Half of a toy's gearbox is wanted, 60,000 a year; the other half meets it at the middle plane. With the eye axis as origin, x rearward and y up, an 8 mm output shaft turns at 27 rpm at (0, 0), its flange ending 5.2 mm into this half. Steel pins of 2 × 16 mm, centred on the joint, stand at (22.4, −25.2) and (8.6, −19.3); their gears reach 1.4 and 4.4 mm into this half. Gear radii are 17.3 mm at the shaft, 12.4 at the second pin and 6.5 at the first. A motor of 20.1 × 15.1 × 25 mm, with a 6.1 mm boss, has its front at (31, −18.3), shaft down and flats parallel to the joint. The body shell locates the case in bores of 11.2 mm at the eye and 3.2 mm at (31, −6), and is screwed to it at (−11, 0), through the floor of a 4.8 mm pocket that lies 11.7 mm from the joint; its inner wall is 10.7 mm from the joint. Two 1.1 mm leads pass outside. The other half's two screw bosses, 4.6 mm across, reach 2 mm into this one at (−22.3, 0) and (38.2, −27.5). The shaft bears 14 N, and gear teeth press with up to 29 N.

The motor's thickness sets the depth: half of 15.1 mm plus 0.1 mm gives 7.65 mm of room. A 1.4 mm ABS wall brings the half to 9.05 mm, inside the shell. The outline follows the gears and motor closely.

The shaft runs in a plain greased bore of 8.2 mm, 6.9 mm long. Even if the shaft's 14 N and the teeth's 29 N all fell on it, that would be 43/(8 × 6.9) = 0.8 MPa, so no separate bush is needed. The outside of this bearing is the 11 mm spigot that locates the case in the shell, which puts the shaft true to the body.

Blind bosses hold the pins and stop 0.15 mm short of the gears, so pins and gears can't wander. Ribs hold the motor at its front and side, and one is cut low where a gear passes. Two screw wells clamp the halves. Small forks outside hold the leads.

The part in CadQuery (millimetres):

```python
"""Right gearcase."""

import math
import cadquery as cq

FINE_DRAFT = 0.6
PLAY = 0.2  # running clearance of moulded pieces
FIT = 0.1  # a side, between moulded pieces that locate each other
LEAD_IN = 0.3
SMALL_PILOT, SMALL_HOLE, SMALL_WELL = 1.75, 2.4, 4.6
SMALL_SEAT, SMALL_BOSS, WELL_BOSS = 4.5, 4.6, 6.8
WALL = 1.6
SOCKET_Z = 12.3
MOUNT_SCREW, MOUNT_SEAT = (-11, 0), 13.3  # under each eye, into the gearcase
RIB = 1.1
FINE = 0.5
COARSE = 0.7
CENTRE_PLAY = 0.08
PINION, WORM_WHEEL, WHEEL, OUTPUT_WHEEL = 12, 24, 48, 48
WORM_D = 5
WORM_FROM = 3.4
WORM_L = 7
FIRST_STACK, SECOND_STACK = (-1.4, 1.4, 6.3), (6.3, 3.4, -4.4)  # the wheel's face, its back, the pinion's end
AXLE_D = 2
AXLE_L = 16
AXLE_BOSS = 4.4
SHAFT_D = 8
CLUTCH_FACE = -3.8
CLUTCH_WEB = 1.4
MOTOR_AT = (31, -18.3)  # middle of its front; the shaft points down
MOTOR_D = 20.1
MOTOR_L = 25
MOTOR_TAG_X = 6.6
MOTOR_BOSS = 6.1
CASE_R, CASE_BACK, CASE_LOW, CASE_TOP, CASE_LUG = 19.5, 42.9, -33.6, 8.3, 7.4
CASE_ROOM, CASE_WALL, CASE_BEARING, CASE_MOUNT = 7.65, 1.4, 11, 5.5
CASE_Z = CASE_ROOM + CASE_WALL
CASE_SCREWS = [(-22.3, 0), (38.2, -27.5)]  # the first one is in the lug
CASE_PEG, CASE_PEG_D, CASE_PEG_L = (31, -6), 3, 2.2
BLACK_X, RED_X, FORKS_Y, FORK_L, FORK_H = 24.4, 35.4, (-11.5, 2), 3, 1.3  # forks on the right half hold the motor's leads
LEAD_D = 1.1


def tan(degrees):
    return math.tan(math.radians(degrees))


def polar(r, degrees):
    return cq.Vector(r * math.cos(math.radians(degrees)), r * math.sin(math.radians(degrees)))


def heading(v):
    return math.degrees(math.atan2(v.y, v.x))


def elbow(a, first, b, second):
    """Where a link from a meets one from b, on the left of the way from a to b."""
    span = (b - a).Length
    return a + polar(first, heading(b - a) + math.degrees(math.acos((first**2 + span**2 - second**2) / (2 * first * span))))


def centres(module, wheel):
    return module * (wheel + PINION) / 2 + CENTRE_PLAY


FIRST_AXLE = cq.Vector(MOTOR_AT) - cq.Vector((WORM_D + FINE * WORM_WHEEL) / 2 + CENTRE_PLAY, WORM_FROM + WORM_L / 2)
SECOND_AXLE = elbow(FIRST_AXLE, centres(FINE, WHEEL), cq.Vector(0, 0), centres(COARSE, OUTPUT_WHEEL))
AXLES = [(FIRST_AXLE, FIRST_STACK), (SECOND_AXLE, SECOND_STACK)]


def post(at, d, z0, z1, draft=FINE_DRAFT):
    """A round post or hole, d across at z0; it narrows toward z1, or widens if the draft is negative."""
    base = cq.Vector(at) + cq.Vector(0, 0, z0)
    way = cq.Vector(0, 0, math.copysign(1, z1 - z0))
    high = abs(z1 - z0)
    if draft:
        solid = cq.Solid.makeCone(d / 2, d / 2 - high * tan(draft), high, base, way)
    else:
        solid = cq.Solid.makeCylinder(d / 2, high, base, way)
    return cq.Workplane(obj=solid)


def spigot(at, d, z0, z1, draft=FINE_DRAFT):
    """A post with a lead-in at its tip."""
    neck = z1 - math.copysign(LEAD_IN, z1 - z0)
    return post(at, d, z0, neck, draft).union(post(at, d - 2 * abs(neck - z0) * tan(draft), neck, z1, 45))


def bore(at, d, mouth, floor, draft=FINE_DRAFT):
    """A hole with a lead-in at its mouth."""
    neck = mouth + math.copysign(LEAD_IN, floor - mouth)
    return post(at, d, neck, floor, draft).union(post(at, d, neck, mouth, -45))


def pilot(at, d, mouth, floor):
    """A cored hole, d across at half its depth."""
    return bore(at, d + abs(floor - mouth) * tan(FINE_DRAFT), mouth, floor)


def pad(x0, x1, y0, y1, z0, z1, draft=FINE_DRAFT):
    """Like post, for a rectangle: it has its full size at z0."""
    less = 2 * (z1 - z0) * tan(draft)
    return (
        cq.Workplane("XY", origin=((x0 + x1) / 2, (y0 + y1) / 2, z0))
        .rect(x1 - x0, y1 - y0)
        .workplane(offset=z1 - z0)
        .rect(x1 - x0 - less, y1 - y0 - less)
        .loft(ruled=True)
    )


def case_outline(less, z):
    """Round the second gear and the motor."""
    back, low, top = CASE_BACK - less, CASE_LOW + less, CASE_TOP - less
    low_r, top_r = 5 - less, 2.8 - less
    x, y = SECOND_AXLE.x, SECOND_AXLE.y
    r = y - low
    return (
        cq.Workplane("XY", origin=(0, 0, z))
        .moveTo(x, low)
        .lineTo(back - low_r, low)
        .tangentArcPoint((back, low + low_r), relative=False)
        .lineTo(back, top - top_r)
        .tangentArcPoint((back - top_r, top), relative=False)
        .lineTo(x, top)
        .lineTo(x, y + r)
        .threePointArc((x - r, y), (x, low))
        .close()
        .val()
    )


def case_block(height, less=0):
    """Round the output gear, the second gear and the motor; the outer one has the lug."""
    wires = [case_outline(less, 0), case_outline(less + height * tan(FINE_DRAFT), height)]
    block = cq.Workplane(obj=cq.Solid.makeLoft(wires, True)).union(post((0, 0), 2 * (CASE_R - less), 0, height))
    if not less:
        block = block.union(post(CASE_SCREWS[0], CASE_LUG, 0, height))
    return block


def gearcase():
    """Half of the gearcase. The motor lies in it on its flat."""
    x, y = MOTOR_AT
    half = MOTOR_D / 2 + FIT
    thrust = PLAY + CLUTCH_WEB - CLUTCH_FACE
    case = (
        case_block(CASE_Z)
        .cut(case_block(CASE_ROOM, CASE_WALL))
        .union(spigot((0, 0), CASE_BEARING, CASE_Z, SOCKET_Z))
        .union(post((0, 0), CASE_BEARING, thrust, CASE_ROOM, -FINE_DRAFT))
        .union(spigot(CASE_PEG, CASE_PEG_D, CASE_Z, CASE_Z + CASE_PEG_L))
        .union(post(MOUNT_SCREW, SMALL_BOSS, CASE_MOUNT, CASE_ROOM, -FINE_DRAFT))
        .union(spigot(MOUNT_SCREW, SMALL_BOSS, CASE_Z, MOUNT_SEAT - WALL))
        .cut(pilot(MOUNT_SCREW, SMALL_PILOT, MOUNT_SEAT - WALL, CASE_MOUNT))
    )
    prongs = [(at + way * (LEAD_D + RIB) / 2, along) for at in (BLACK_X, RED_X) for along in FORKS_Y for way in (1, -1)]
    for u, v in prongs:
        case = case.union(pad(u - RIB / 2, u + RIB / 2, v - FORK_L / 2, v + FORK_L / 2, CASE_Z, CASE_Z + FORK_H))
    case = (
        case.union(pad(x, x + half + 0.8, y - 0.1 - RIB, y - 0.1, 0, CASE_ROOM, -FINE_DRAFT))  # the motor's front wall
        .union(pad(x - half + 2.5, x, y - 0.1 - RIB, y - 0.1, FIRST_STACK[1] + 0.4, CASE_ROOM, -FINE_DRAFT))  # low, where the worm wheel passes
        .union(pad(x - half - RIB, x - half, y + 8, y + MOTOR_L + 0.6, 0, CASE_ROOM, -FINE_DRAFT))  # its side wall
    )
    for at, stack in AXLES:
        reach = -min(stack) + 0.15
        case = case.union(post(at, AXLE_BOSS, reach, CASE_ROOM, -FINE_DRAFT))
        case = case.cut(pilot(at, AXLE_D + 0.08, reach, AXLE_L / 2 + 0.1))
    for at in CASE_SCREWS:
        case = (
            case.union(post(at, WELL_BOSS, 1, CASE_ROOM, -FINE_DRAFT))
            .cut(post(at, SMALL_BOSS + 1.5 * FIT, 0, 2, 0))
            .cut(post(at, SMALL_HOLE, SMALL_SEAT, 0, -FINE_DRAFT))
            .cut(post(at, SMALL_WELL, SMALL_SEAT, CASE_Z, -FINE_DRAFT))
        )
    case = case.cut(bore((0, 0), SHAFT_D + PLAY, thrust, SOCKET_Z))
    front = cq.Workplane("XZ", origin=(x, y, 0)).circle(MOTOR_BOSS / 2 + 0.05).extrude(2)
    rear = (
        cq.Workplane("XZ", origin=(x, y + MOTOR_L, 0))
        .circle(MOTOR_BOSS / 2 + 0.05)
        .pushPoints([(-MOTOR_TAG_X, 0), (MOTOR_TAG_X, 0)])
        .rect(2.6, 3.6)
        .extrude(-2)
    )
    return case.cut(front).cut(rear)


left = gearcase()

result = left.mirror("XY")
```
